When the owner turns a robotic mower's height knob down, this part pushes the cutter down; a ramp on the knob's shaft already carries it from below. The datum is a shoulder of 9.5 mm radius on the shaft; above it stand a 16 mm journal and a key 4 mm wide that reaches 9.2 mm from the axis. The cutter's follower, a level 5 mm pin crossing radii 24.3 to 28.2 mm, moves from 44.8 to 4.8 mm below the datum in 300° on a right-hand helix of 48 mm lead, and at mid height lies 90° anticlockwise of the key, seen from above. Its arm starts at 30.2 mm radius, the lid is 6.2 mm above the datum, and the pin can press up with 118 N if the cutter meets hard ground. It runs dry inside the sealed body; 100,000 a year.

Acetal slides dry on the follower and moulds accurately. The ramp hangs from a flat top and is open downward, so the tool opens straight, with no unscrewing core.

The ramp's wall fills the radii from 24.3 to 28.2 mm, thins slightly toward its edge for draft, and stays clear of the follower's arm. It follows the 48 mm lead and leaves the pin 0.4 mm of play, so the two ramps never pinch it. It spans 316°: the pin's half width is about 5.5° at this radius, so it is still covered at both ends of the 300°.

A hub 6 mm long sits on the shoulder, with a slot for the key. The flat top ends 0.2 mm under the lid. It turns freely, and when the pin presses up, the lid takes the 118 N and no fastener is needed.

The part in CadQuery (millimetres):

```python
"""Cam cap. The cam's upper flank, which drives the cutter down. It is keyed on the knob's shaft and shut in under the lid.
The datum, the shaft's shoulder, lies at z = 220.3; the key points along +x."""

import math
import cadquery as cq

DRAFT = 0.7
WALL = 3.0
LID_WALL = 3.5
LIFT = 40
DIAL_TURN = 300
TOP_Z = 230
BLADE_MOTOR_Z = 65.5
ROD_LONG = 130
YOKE_Z, FOLLOWER_R, CAM_PLAY = BLADE_MOTOR_Z + ROD_LONG, 2.5, 0.4
CAM_R = (24.3, 28.2)
CAM_SPAN = 316
CAM_LEAD = LIFT * 360 / DIAL_TURN
CAP_TOP_Z, CAP_LONG, CAP_KEY = TOP_Z - LID_WALL - 0.2, 6, (4, 9.4)  # the cam's cap under the lid; its key's width and nominal reach: the key ends 0.2 short of it, the slot 0.2 beyond
JOURNAL_D = 16


def slope(degrees=DRAFT):
    return math.tan(math.radians(degrees))


def polar(r, degrees, centre=(0, 0)):
    return (centre[0] + r * math.cos(math.radians(degrees)), centre[1] + r * math.sin(math.radians(degrees)))


def section(corners):
    """A half section (radius, z), revolved about Z."""
    return cq.Workplane("XZ").polyline(corners).close().revolve(360, (0, 0), (0, 1))


def ramp(root):
    """A round wall that ends in a helix: it hangs from root over the follower."""
    inner, outer = CAM_R
    middle = YOKE_Z + FOLLOWER_R * math.hypot(1, CAM_LEAD / (math.tau * inner)) + CAM_PLAY
    start, rise, end = 90 - CAM_SPAN / 2 - 4, CAM_LEAD * (CAM_SPAN + 8) / 360, root - 55
    wall = section([(inner, root), (outer, root), (outer - 0.55, end), (inner + 0.55, end)])

    # everything below the helix
    helix = cq.Wire.makeHelix(CAM_LEAD, rise, (inner + outer) / 2, cq.Vector(0, 0, middle - rise / 2))
    below = (
        cq.Workplane("XZ")
        .center((inner + outer) / 2, middle - rise / 2 - 30)
        .rect(10, 60)
        .sweep(helix, isFrenet=True)
        .rotate((0, 0, 0), (0, 0, 1), start)
    )

    # the gap between the wall's ends, widening downward with draft
    wedge = [(0, 0), polar(60, 90 + CAM_SPAN / 2), polar(60, 90 - CAM_SPAN / 2)]
    deep = root - end + 2
    shift = deep * slope() / math.sin(math.radians(180 - CAM_SPAN / 2))
    gap = (
        cq.Workplane("XY", origin=(0, 0, root + 1))
        .polyline(wedge).close()
        .workplane(offset=-deep)
        .center(0, shift)
        .polyline(wedge).close()
        .loft(ruled=True)
    )
    return wall.cut(below).cut(gap)


under, foot, (wide, reach) = CAP_TOP_Z - WALL, CAP_TOP_Z - CAP_LONG, CAP_KEY
flank = ramp(under)

widening = 2 * CAP_LONG * slope()
key_slot = (
    cq.Workplane("XY", origin=((reach + 0.2) / 2, 0, CAP_TOP_Z))
    .rect(reach + 0.2, wide)
    .workplane(offset=-CAP_LONG)
    .rect(reach + 0.2 + widening, wide + widening)
    .loft(ruled=True)
)

cap = section([
    (JOURNAL_D / 2 + 0.1, CAP_TOP_Z),
    (CAM_R[1] + 0.6, CAP_TOP_Z),
    (CAM_R[1] + 0.5, under),
    (11.8, under),
    (11.7, foot),
    (JOURNAL_D / 2 + 0.5, foot),
    (JOURNAL_D / 2 + 0.17, foot + 0.4),
])

result = cap.union(flank).cut(key_slot)
```
